- The visible centre of a toy-sized robot's wheel. It spreads the pull of the one screw that holds the wheel on, and should look like a car's wheel.
- Datum: the floor of the hub's round recess, outward positive.
- The recess is 29 mm across with a 0.8 mm fillet at its floor. The hub's lobes around it stand 8.6 mm high and should meet walls first.
- A ring 0.6 mm deep, from 3.9 to 5.9 mm radius, is sunk into the floor.
- The screw is 2 x 25 mm with a 3.8 mm head. The motor shaft's end lies 17.2 mm below the floor, and at least 6 mm of screw must bite in it.
- It comes off at every wheel change and may go back at any turn.
- 12,000 a year; the mould has two parts and opens straight.

The screw sets the thickness at the centre. Under its head 25 - 17.2 = 7.8 mm is left for cap and bite together, so a floor of 1.3 mm gives 6.5 mm in the shaft. A collar surrounds the head.

The rest is a black ABS dish, 28.8 mm across, with a 1.5 mm web. Five forked spokes, five windows and five mock wheel nuts give it the look of a car's wheel. The spokes end at 6.8 mm, so the hub's lobes stand 1.8 mm proud and take the scrapes.

A 0.8 mm chamfer on the back edge leads the cap into the recess and clears its fillet. A groove behind the step in the dish keeps the wall even, against sink marks.

The mould fills through a pin gate on the back, at 4.9 mm radius. Its mark falls into the hub's ring at any turn, so the cap sits flat and its face stays clean.

The part in FreeCAD (millimetres):

```python
"""Wheel cap."""

import math

import FreeCAD as App
import Part
from FreeCAD import Vector

HUB_FILLET = 0.8
CAP_R = 14.4
CAP_SPOKES = 5
CAP_FLOOR = 1.3
CAP_WEB = 1.5
CAP_HOLE = 2.3
CAP_CHAMFER = HUB_FILLET  # leads the cap into its seat and clears the seat's corner
CAP_DISH = [(CAP_HOLE / 2, 0), (CAP_R - CAP_CHAMFER, 0), (CAP_R, CAP_CHAMFER), (CAP_R - 0.1, 5.9), (12.5, 6.1), (12.2, 3.1), (10.3, 2.9), (10, CAP_WEB),  # radius, height
            (5.2, CAP_WEB), (4.9, 2.6), (3.8, 2.6), (3.7, 5), (2.7, 5), (2.5, CAP_FLOOR), (CAP_HOLE / 2, CAP_FLOOR)]
CAP_FORK = [(5.4, -3.2), (12.6, -4.8), (13.5, -3.6), (13.9, 0), (13.5, 3.6), (12.6, 4.8), (5.4, 3.2),  # two arms, closed along the rim
            (5.7, 1.7), (11.8, 3), (12.1, 0), (11.8, -3), (5.7, -1.7)]
CAP_STEM = [(3.2, -1.1), (6.9, -1.6), (6.9, 1.6), (3.2, 1.1)]
CAP_WINDOW = [(5.9, -1.5), (9.6, -2.3), (9.8, 0), (9.6, 2.3), (5.9, 1.5)]
SPOKE_FOOT, FORK_TOP, STEM_TOP = 1, 6.8, 5.4
SPOKE_TAPER = 1.5
CAP_STUD_R, CAP_STUD_D, CAP_STUD_TOP = 4.3, 1.6, 3.8


def turned(*profile):
    """A solid of revolution about z through (radius, z) corners."""
    points = [Vector(radius, 0, z) for radius, z in profile]
    section = Part.Face(Part.makePolygon(points + points[:1]))
    return section.revolve(Vector(0, 0, 0), Vector(0, 0, 1), 360)


def cap_groove():
    """It keeps the wall even behind the cap's step."""
    return turned((10.9, 0), (13, 0), (12.9, 1.6), (11.2, 1.6))


def spoke_section(outline, z):
    """The counterclockwise outline, drawn in by the taper at height z. Its inner corners become arcs."""
    inset = (z - SPOKE_FOOT) * math.tan(math.radians(SPOKE_TAPER))
    points = [Vector(x, y, z) for x, y in outline]
    normals = []  # into the outline, one for each side
    for i, point in enumerate(points):
        side = points[(i + 1) % len(points)] - point
        normals.append(Vector(-side.y, side.x, 0).normalize())
    corners = []
    for i, point in enumerate(points):
        before, after = normals[i - 1], normals[i]
        middle = before + after
        if before.cross(after).z > 0:
            corners.append([point + middle * (inset / (1 + before.dot(after)))])
        else:
            middle.normalize()
            corners.append([point + before * inset, point + middle * inset, point + after * inset])
    edges = []
    for i, corner in enumerate(corners):
        if len(corner) == 3:
            edges.append(Part.Arc(*corner).toShape())
        edges.append(Part.LineSegment(corner[-1], corners[(i + 1) % len(corners)][0]).toShape())
    return Part.Wire(edges)


def around(shape, start=0):
    """Copies of the shape about z, one for each spoke."""
    return [shape.rotated(Vector(0, 0, 0), Vector(0, 0, 1), start + i * 360 / CAP_SPOKES)
            for i in range(CAP_SPOKES)]


additions = []
for outline, top, start in ((CAP_FORK, FORK_TOP, 0), (CAP_STEM, STEM_TOP, 180 / CAP_SPOKES)):
    # the spoke starts inside the web, just above the foot of its taper
    spoke = Part.makeLoft([spoke_section(outline, CAP_FLOOR), spoke_section(outline, top)], True, True)
    additions += around(spoke, start)
stud = Part.makeCone(CAP_STUD_D / 2, CAP_STUD_D / 2 - 0.15, CAP_STUD_TOP - SPOKE_FOOT,
                     Vector(CAP_STUD_R, 0, SPOKE_FOOT))  # mock wheel nuts
additions += around(stud)

cap = turned(*CAP_DISH).multiFuse(additions).removeSplitter()
cap = cap.cut(cap_groove())
window_points = [Vector(x, y, 0) for x, y in CAP_WINDOW]
window = Part.Face(Part.makePolygon(window_points + window_points[:1])).extrude(Vector(0, 0, CAP_WEB))
cap = cap.cut(around(window))

result = cap.removeSplitter()
Part.show(result)
```
